- Carries twelve microtubes and four 8-tube PCR strips at up to 10,000 rpm, with at least 5,500 g at every tip.
- Microtubes: hole 11.0 to 11.2, rim 13, up to 41 long. Strips: hole 6.2, pitch 9, 21 long. All hang by their rims.
- Datum: the drive hub's flat shoulder, Ø14, on the axis; up positive, mm.
- Above the shoulder the hub is Ø9.8 up to z 2, then a cone of 15 degrees a side up to z 8.5.
- Two sprung tabs, 9.4 from the axis and up to 6.1 wide, drive the rotor. Their barbs need an edge 9.55 out at z 5.
- Fixed parts: a lip at z −6 within r 14.5, a tower below z −7.5 within r 38.5, and walls outside r 68 up to z 22.
- Each full tube or strip pulls outward with about 180 N.
- Lifted off by hand and washed in detergent; 10,000 a year.

Each tube pulls with about 180 N, start after start, so I take PA6-GF30. ABS yields not far above the 35 MPa I estimate at the notches, which is still to be tested. Milling 44 slanted holes per rotor would cost too much, so it is moulded.

All tube holes lean at 45 degrees. Microtubes hang on a 32.5 mm circle with tips near 60 mm, and so pass outside the tower. Strips sit on four wings, 3.6 mm thick, in rows 43.7 mm out, with tips from 58 mm. A closed ring under the dish, 3.7 mm thick, backs the microtubes, and twelve 2.4 mm ribs between them tie it to the floor.

Short flats in each hole let the mould's halves shut off on each other without slides. Their ends are rounded against notch stress. A 15 mm recess takes the shoulder, and a matching cone centres the rotor with 0.05 mm a side. The slot's ends give the barbs their edge. Two opposed gates under the hub keep it balanced.

CAD program (CadQuery, mm):

```python
"""Rotor; z = 0 is its underside, 2 mm below the drive hub's shoulder."""

import math
import cadquery as cq

DRAFT = 1
CORE_D = 14
SHOULDER = 2
CONE = 15
CONE_D = 11
ROTOR_T = 3
WING_T = 3.6
ROTOR_R = 61.5
TILT = 45
FLOOR_A, DECK_A, WING_A, WING_L, WING_TIP = 26.5, 39, 47.5, 80, 4  # from the axis to the edge of floor, deck and wings
DECK_Z, WING_Z = (ROTOR_T + (a - FLOOR_A) * math.tan(math.radians(TILT)) for a in (DECK_A, WING_A))
DISH_STOCK, DISH_FOOT, GROOVE_Z = 0.4, 31.2, 13.4  # the dish stands over the seats of the tubes' rims; its underside runs from foot to groove
SKIRT_R, SKIRT_T, SKIRT_Z = 41.4, 3.7, 4.5  # a closed ring under the dish backs the tubes and takes their pull
TIE_T, TIE_FLARE = 2.4, 3  # ribs between the tubes tie the ring to the floor
HUB_W, HUB_H = 23, 7
SLOT_X, SLOT_W, POCKET_AT, POCKET_D = 9.55, 6.3, 7.7, 4.4  # slot for the tabs, and cores under the hub's corners
TUBES, TUBE_A, TUBE_HOLE = 12, 32.5, 11.1  # standard hole for 1.5 and 2 mL microtubes, 11.0 to 11.2
STRIP_A, STRIP_TUBES, STRIP_PITCH, STRIP_HOLE = 43.7, 8, 9, 6.2  # standard pitch and hole for 0.2 mL PCR strips
TUBE_SPOT, LEAD_IN, TUBE_FLAT, STRIP_FLAT = 13.6, 0.5, (2.6, 3, 1.5), (2.2, 2.2, 0.8)  # the flats reach so far uphill and downhill, and end in this radius
ROUND_ON = 15  # degrees that a hole stays round past the tangents from the ends of its flats


def tan(degrees):
    return math.tan(math.radians(degrees))


def polar(radius, degrees):
    return radius * math.cos(math.radians(degrees)), radius * math.sin(math.radians(degrees))


def turned(*corners):
    """A solid of revolution about z through (radius, z) corners; a third number rounds that corner."""
    points = [c[:2] for c in corners]
    profile = cq.Sketch().polygon(points + points[:1])
    for r, z, radius in (c for c in corners if len(c) == 3):
        profile = profile.reset().vertices(cq.selectors.NearestToPointSelector((r, z, 0))).fillet(radius)
    return cq.Workplane("XZ").placeSketch(profile.reset()).revolve(360, (0, 0, 0), (0, 1, 0))


def post(d, z0, z1, draft=0.5):
    """A round post or core pin, d across at z0, that narrows toward z1."""
    r = d / 2
    return turned((0, z0), (r, z0), (r - abs(z1 - z0) * tan(draft), z1), (0, z1))


def rib(w, t, z0, z1, draft=0.5):
    """A rectangular rib, w by t at z0, that narrows toward z1."""
    less = 2 * abs(z1 - z0) * tan(draft)
    return (
        cq.Workplane("XY", origin=(0, 0, z0))
        .rect(w, t)
        .workplane(offset=z1 - z0)
        .rect(w - less, t - less)
        .loft(ruled=True)
    )


def on_slope(a, turn):
    """A tube's seat on the rotor, a from the axis; its z points out of the tube's mouth."""
    return (
        cq.Location((0, 0, 0), (0, 0, 1), turn)
        * cq.Location((a, 0, ROTOR_T + (a - FLOOR_A) * tan(TILT)))
        * cq.Location((0, 0, 0), (0, 1, 0), -TILT)
    )


TUBE_SEATS = [on_slope(TUBE_A, 360 / TUBES * k) for k in range(TUBES)]
STRIP_SEATS = [on_slope(STRIP_A, 90 * k) for k in range(4)]


def wing_form(out):
    """The square hollow between the wings, grown by out."""
    side = 2 * (DECK_A + out * tan(TILT / 2))
    return rib(side, side, DECK_Z - out, WING_Z + 3, -TILT)


def dish_form():
    """The round hollow under the deck."""
    floor = FLOOR_A - DISH_STOCK
    return turned((0, ROTOR_T), (floor, ROTOR_T, 3), (floor + (DECK_Z + 0.2 - ROTOR_T) / tan(TILT), DECK_Z + 0.2), (0, DECK_Z + 0.2))


def hub_hollows():
    """The seat for the core's cone and shoulder, and the cores under the hub's corners."""
    hollows = post(CORE_D + 1, 0, SHOULDER, 3).union(post(CONE_D, SHOULDER, HUB_H, CONE))
    pocket = post(POCKET_D, 0, HUB_H - 2.5, DRAFT)
    for x in (-POCKET_AT, POCKET_AT):
        for y in (-POCKET_AT, POCKET_AT):
            hollows = hollows.union(pocket.translate((x, y, 0)))
    return hollows


def tab_slot():
    profile = cq.Sketch().rect(2 * SLOT_X, SLOT_W + 0.1).vertices().fillet(0.5).reset()
    downward = cq.Plane(origin=(0, 0, HUB_H), xDir=(1, 0, 0), normal=(0, 0, -1))
    return cq.Workplane(downward).placeSketch(profile).extrude(HUB_H, taper=0.5)


def tube_hole(d, up, down, corner):
    """Round where the tube bears, with a short flat each side on which the mould's halves pass each other."""
    r = d / 2
    upper, lower = (90 + ROUND_ON - 2 * math.degrees(math.atan(x / r)) for x in (up, down))
    hole = (
        cq.Workplane("XY")
        .moveTo(*polar(r, -upper))
        .threePointArc((r, 0), polar(r, upper))
        .lineTo(up, r)
        .lineTo(-down, r)
        .lineTo(*polar(r, 180 - lower))
        .threePointArc((-r, 0), polar(r, 180 + lower))
        .lineTo(-down, -r)
        .lineTo(up, -r)
        .close()
        .extrude(-1.3 * d)
        .faces(">Y or <Y")
        .edges("|Z")
        .fillet(corner)
    )
    return hole.union(post(d + 2 * LEAD_IN + 0.2, 0.1, -LEAD_IN - 0.3, 45))


def wing_corners():
    """What is taken off both ends of a wing to round it."""
    wing = (
        cq.Workplane("XY", origin=(0.1 - 20 / 2, 0, 1))
        .rect(20, WING_L)
        .extrude(-WING_T - 2)
        .edges("|Z")
        .fillet(WING_TIP)
    )
    return cq.Workplane("XY", origin=(0, 0, 1)).rect(2 * WING_TIP, WING_L + 6).extrude(-WING_T - 2).cut(wing)


def tie_outline(z):
    """The outline of a tie at height z; it narrows downward from the groove."""
    less = (GROOVE_Z - z) * tan(0.5)
    x0, x1, x2 = SKIRT_R - 0.1 - 14 + less, SKIRT_R - 0.1 + less, SKIRT_R - 0.1 + 1.5 - less
    t, w, r = TIE_T / 2 - less, 10 / 2 - less, TIE_FLARE + less
    e = r * (1 - math.sqrt(0.5))
    return (
        cq.Workplane("XY", origin=(0, 0, z))
        .moveTo(x0, -t)
        .lineTo(x1 - r, -t)
        .threePointArc((x1 - e, -t - e), (x1, -t - r))
        .lineTo(x1, -w)
        .lineTo(x2, -w)
        .lineTo(x2, w)
        .lineTo(x1, w)
        .lineTo(x1, t + r)
        .threePointArc((x1 - e, t + e), (x1 - r, t))
        .lineTo(x0, t)
        .close()
        .val()
    )


def rotor_tie():
    """A rib under the dish that flares into the ring."""
    tie = cq.Workplane(obj=cq.Solid.makeLoft([tie_outline(0), tie_outline(GROOVE_Z)], True))
    return tie.intersect(
        turned((0, 0.3), (DISH_FOOT - 1.5, 0.3), (SKIRT_R + 2, SKIRT_Z + 0.5), (SKIRT_R + 2, GROOVE_Z), (0, GROOVE_Z))
    )


def cut_at(body, tool, places):
    """The body less a copy of the tool at each place."""
    return body.newObject([body.val().cut(*[tool.val().moved(place) for place in places])]).clean()


def make_rotor():
    rim = SKIRT_R + SKIRT_T
    rotor = (
        wing_form(WING_T)
        .intersect(rib(2 * (WING_A + WING_Z), 2 * (WING_A + WING_Z), 0, WING_Z - 0.3, 45))
        .intersect(post(2 * ROTOR_R + 0.5, 0, WING_Z, DRAFT))  # notches the corners
        .union(turned((0, 0), (DISH_FOOT, 0, 5), (SKIRT_R - 0.1, GROOVE_Z, 0.9), (SKIRT_R, SKIRT_Z, 0.8), (rim - 0.12, SKIRT_Z, 1.5), (rim, DECK_Z + 3), (0, DECK_Z + 3)))
    )
    tie = rotor_tie()
    for k in range(TUBES):
        rotor = rotor.union(tie.rotate((0, 0, 0), (0, 0, 1), 180 / TUBES + 360 / TUBES * k))
    rotor = rotor.cut(wing_form(0)).cut(dish_form())
    rotor = cut_at(rotor, wing_corners(), [on_slope(WING_A, 90 * k) for k in range(4)])

    hub = cq.Sketch().rect(HUB_W, HUB_W).vertices().fillet(3).reset()
    rotor = rotor.union(
        cq.Workplane("XY", origin=(0, 0, ROTOR_T)).placeSketch(hub).extrude(HUB_H - ROTOR_T, taper=DRAFT)
    )
    rotor = rotor.cut(hub_hollows()).cut(tab_slot())

    tube = post(TUBE_SPOT, 0, 1.4, -TILT - 2).union(tube_hole(TUBE_HOLE, *TUBE_FLAT))
    rotor = cut_at(rotor, tube, TUBE_SEATS)
    row = [cq.Location((0, STRIP_PITCH * (k - (STRIP_TUBES - 1) / 2), 0)) for k in range(STRIP_TUBES)]
    return cut_at(rotor, tube_hole(STRIP_HOLE, *STRIP_FLAT), [seat * place for seat in STRIP_SEATS for place in row])


result = make_rotor()
```
